This part joins the actuator of an adhesive metering unit to its barrel, and the unit is held by it. Heights run along the axis from the actuator's front face, positive toward the barrel.

- Actuator: Ø72, behind 0, with a Ø32 spigot 8 mm long and four M5 threads on Ø52. Its Ø16 rod passes through.
- Barrel: Ø72 spigot from 27 to 57, then a Ø78 shoulder. It has blind Ø6.2 seats, 4 mm deep, at 38 on one side and 46 on the other. It must fit one way round only.
- Can round the actuator: Ø100/94, ending at −74, with two opposite M4 clearance holes at −80. Seen along the axis, they are in line with the barrel's seats and midway between the actuator's threads.
- Clamp: Ø100, gripping from −72 to −35.
- A mounting plate lies 90 mm from the axis.
- Thrust: 2,500 N, peak 3,600. The Ø56 piston moves at 20 mm/s, and the air behind it must get in.
- Two per machine, 60 a year.

The thrust tries to part barrel and actuator, so one solid piece ties them together. All its seats share an axis, and it is turned from 6061-T6 from both ends.

A web 10 mm thick separates two bores. Four M5 screws from the barrel's side pull the actuator against it, with at most 900 N in each. The Ø72 bore guides the barrel's spigot. Two M6 set screws hold it in shear: 1,800 N each on about 20 mm² is 90 N/mm². Their threads lie at the two different heights, so a barrel turned round won't lock.

A plain Ø100 band 39 mm high takes the clamp. Behind it, a Ø93.7 spigot with two M4 threads carries the can.

Air enters through a Ø6 hole at 18, between the web and the barrel. Behind the piston, less its rod, that is 45 ml/s, or 1.6 m/s through the hole. The largest diameter is 110 mm, well clear of the mounting plate.

The model, in CadQuery:

```python
"""Pump body. z runs toward the barrel; the actuator's front face, 0 in the brief, is at z = 680."""

import cadquery as cq

LEAD_IN = 0.5
CLAMP_Z = (608, 645)
CAN_R, CAN_WALL, CAN_Z = 50, 3, (452, 606)
CAN_SPIGOT_R = CAN_R - CAN_WALL - 0.15
CAN_SCREW_Z = (457, 600)
ACTUATOR_Z = (464, 680)
BARREL_SPIGOT_R = 36
BARREL_Z = (707, 737, 906)
PUMP_BODY = [(39, 594), (CAN_SPIGOT_R, 594), (CAN_SPIGOT_R, CAN_Z[1]), (CAN_R, CAN_Z[1]), (CAN_R, CLAMP_Z[1]), (52, CLAMP_Z[1]), (52, 668), (55, 668), (55, 706), (49, 706),
             (49, BARREL_Z[1]), (BARREL_SPIGOT_R, BARREL_Z[1]), (BARREL_SPIGOT_R, 690), (16, 690), (16, ACTUATOR_Z[1]), (39, ACTUATOR_Z[1])]
BARREL_PIN_Z = (718, 726)


def eased(points, size=LEAD_IN):
    """A turned section with its square outer corners chamfered."""
    section = []
    for a, b, c in zip(points[-1:] + points[:-1], points, points[1:] + points[:1]):
        corner = cq.Vector(*b)
        back = (cq.Vector(*a) - corner).normalized()
        ahead = (cq.Vector(*c) - corner).normalized()
        if ahead.cross(back).z > 0.99:
            section += [(corner + way * size).toTuple()[:2] for way in (back, ahead)]
        else:
            section.append(b)
    return section


def drilled(y, z, d, depth):
    """A cutter for a radial hole, from its mouth at y toward the axis."""
    return cq.Workplane("XZ", origin=(0, y, z)).circle(d / 2).extrude(depth if y > 0 else -depth)


body = cq.Workplane("XZ").polyline(eased(PUMP_BODY)).close().revolve(360, (0, 0, 0), (0, 1, 0))

# actuator screws, M5 clearance
actuator = (
    cq.Workplane("XY", origin=(0, 0, ACTUATOR_Z[1]))
    .polarArray(26, 45, 360, 4)
    .circle(5.5 / 2)
    .extrude(10)
)

result = (
    body.cut(actuator)
    .cut(drilled(55, 698, 6, 20))  # vent
    .cut(drilled(49, BARREL_PIN_Z[0], 6, 13.5))  # pin
    .cut(drilled(-49, BARREL_PIN_Z[1], 6, 13.5))  # far pin
    .cut(drilled(CAN_SPIGOT_R, CAN_SCREW_Z[1], 4, 8))  # can threads
    .cut(drilled(-CAN_SPIGOT_R, CAN_SCREW_Z[1], 4, 8))
)
```
